The sprung front bumper of a 3.55 kg floor robot needs a lower edge that also hooks it to the body. One per robot, 50,000 a year.

Datum: the robot's vertical axis at the floor; x forward.

- Joins the bumper's underside at z 24. The bumper's outside there has radius 160, and 161 ahead of x 7.5; it ends at x 2.
- Eight pilot holes for 2.2 mm screws, 6.5 long, open downward in the bumper at radius 157.4, at ±10, ±32, ±54 and ±72 degrees.
- Fixed lips on the body, underside at z 21.5: one each side at x 22 to 30, reaching out to y 153.6, and one at ±43 degrees, reaching to radius 154.4. The bumper must not lift off them.
- Travel 4 mm rearward, stopped both ways on the side lips; some sideways give.
- The body's nose behind it has radius 149.
- Must pass over a 15 mm sill. Hits walls at 0.3 m/s.

The sill sets the foot at z 16, so the strip is 8 mm high and follows the bumper's outside. An inward ledge, 2 mm thick with its top at z 21.3, runs 0.2 mm under the lips and keeps the bumper from lifting.

The stops are two ribs on each side, at x 22 and x 34. The lip between them is 8 mm long in a gap of 12, which gives the 4 mm of travel. The ledge's inner edge is an arc of 149.5 mm about a centre 4 mm forward, so 0.5 mm remains to the nose when the bumper is fully in. Toward the sides it opens by another 1.1 mm for sideways give.

Screw heads sit in 4.5 mm wells, 2 mm below the joint, inside 7 mm bosses. PC-ABS takes the knocks. The part is injection moulded and draws straight up and down, without slides.

The model, in FreeCAD:

```python
"""Bumper strip."""

import math

import FreeCAD as App
import Part
from FreeCAD import Vector

DRAFT = 0.6
SHUT = 3  # lean of the edges along which the halves of a mould shut on each other
SMALL_CLEAR = 2.5
BELT, BELT_R = 24, 160  # joint with the bumper: its height, and the outside radius there
NOSE_R = 149
BUMPER_X, BUMPER_TRAVEL, BUMPER_SWAY = 2, 4, 1.6
BUMPER_FOOT = 16
BAND_R, BAND_X, BAND_IN = 161, 7.5, 158.4
STRIP_SCREW_R, STRIP_SCREWS = 157.4, (-72, -54, -32, -10, 10, 32, 54, 72)
LIP_X0, LIP_X1, LIP_Z = 22, 30, 21.5  # chassis lips that guide and stop the bumper

Z = Vector(0, 0, 1)


def lean(height, slope=DRAFT):
    return height * math.tan(math.radians(slope))


def block(x0, x1, z0, z1):
    """A block across the whole width, with its size at z0 and its front and back drafted."""
    d = lean(abs(z1 - z0))
    corners = [(x0, z0), (x1, z0), (x1 - d, z1), (x0 + d, z1), (x0, z0)]
    wire = Part.makePolygon([Vector(x, -200, z) for x, z in corners])
    return Part.Face(wire).extrude(Vector(0, 400, 0))


def boss(x, y, d, z0, z1, slope=DRAFT):
    """A round boss or pocket of diameter d at z0."""
    r0, r1 = d / 2, d / 2 - lean(abs(z1 - z0), slope)
    if z1 < z0:
        z0, z1, r0, r1 = z1, z0, r1, r0
    cone = Part.makeCone(r0, r1, z1 - z0, Vector(x, y, z0))
    return cone.rotated(Vector(x, y, 0), Z, 45)  # keeps the seam inside the wall


def post(x, y, top, foot, d):
    """A boss with its size at the free end."""
    return boss(x, y, d, top, foot, -DRAFT)


def bore(x, y, d, z0, z1):
    cylinder = Part.makeCylinder(d / 2, z1 - z0, Vector(x, y, z0))
    return cylinder.rotated(Vector(x, y, 0), Z, 180)  # seam to the back


def turned(wire):
    """The section in the XZ plane revolved half a turn about z, evenly to both sides of +x."""
    return Part.Face(wire).revolve(Vector(0, 0, 0), Z, 180).rotated(Vector(0, 0, 0), Z, -90)


def paired(shapes):
    """Features of the left side, and their mirror images on the right."""
    return [*shapes, *(s.mirror(Vector(0, 0, 0), Vector(0, 1, 0)) for s in shapes)]


def around(shape, angles):
    return [shape.rotated(Vector(0, 0, 0), Z, a) for a in angles]


def forward_of(x, z0, z1):
    return block(x, 200, z0, z1)


def band_section():
    """Section of the band, with its lower outside corner rounded."""
    r = 0.6
    inner_foot = Vector(BAND_IN + 0.5, 0, BUMPER_FOOT)
    corner = Vector(BAND_R - 0.15, 0, BUMPER_FOOT)
    outer_top = Vector(BAND_R, 0, BELT)
    inner_top = Vector(BAND_IN + 0.5, 0, BELT)
    angle = math.atan2(outer_top.x - corner.x, outer_top.z - corner.z)
    t = r * math.tan(math.pi / 4 - angle / 2)
    start = corner - Vector(t, 0, 0)
    end = corner + Vector(t * math.sin(angle), 0, t * math.cos(angle))
    centre = start + Vector(0, 0, r)
    to_corner = corner - centre
    middle = centre + to_corner * (r / to_corner.Length)
    return Part.Wire([
        Part.LineSegment(inner_foot, start).toShape(),
        Part.Arc(start, middle, end).toShape(),
        Part.LineSegment(end, outer_top).toShape(),
        Part.LineSegment(outer_top, inner_top).toShape(),
        Part.LineSegment(inner_top, inner_foot).toShape(),
    ])


STRIP_INSIDE = [(BAND_IN - 0.6, BELT), (BAND_IN - 0.6 - lean(BELT - LIP_Z + 1.2, SHUT), LIP_Z - 1.2)]


def make_bumper_strip():
    ledge = LIP_Z - 0.2

    # ledge under the chassis lips, with the stops of the bumper's travel
    inside = bore(0, 0, 2 * BAND_IN + 1, ledge - 2, ledge)
    stops = [Part.makeBox(2.2, 20, BELT - ledge + 1, Vector(x, 140, ledge - 1))
             for x in (LIP_X0 - 2.2, LIP_X1 + BUMPER_TRAVEL)]
    inside = inside.fuse(paired(stops))
    inside = inside.common(bore(0, 0, 2 * BAND_IN + 1, BUMPER_FOOT, BELT))
    inside = inside.cut(bore(BUMPER_TRAVEL, 0, 2 * NOSE_R + 1, ledge - 2, BELT + 1))
    sway = bore(BUMPER_TRAVEL, 0, 2 * (NOSE_R + BUMPER_SWAY), ledge - 2, BELT + 1)
    inside = inside.cut(sway.common(block(0, 45, BUMPER_FOOT, BELT + 1)))  # room to give way sideways

    band = turned(band_section()).common(forward_of(BAND_X, BELT, 0))

    section = [(BAND_IN - 0.6, BUMPER_FOOT), (BELT_R - 0.15, BUMPER_FOOT), (BELT_R, BELT), *STRIP_INSIDE]
    strip = turned(Part.makePolygon([Vector(r, 0, z) for r, z in section + section[:1]]))
    strip = strip.fuse(inside)
    strip = strip.common(forward_of(BUMPER_X, BELT, 0))
    strip = strip.fuse([
        band,
        *around(boss(STRIP_SCREW_R - 0.2, 0, 7, ledge - 1, BUMPER_FOOT), STRIP_SCREWS),
        *around(boss(STRIP_SCREW_R - 0.2, 0, 7, ledge - 1, BELT), STRIP_SCREWS),
    ])
    strip = strip.cut(
        around(post(STRIP_SCREW_R, 0, BELT - 2, BUMPER_FOOT - 1, 4.5), STRIP_SCREWS)
        + around(bore(STRIP_SCREW_R, 0, SMALL_CLEAR, BUMPER_FOOT, BELT), STRIP_SCREWS)
    )
    return strip.removeSplitter()


result = make_bumper_strip()
Part.show(result)
```
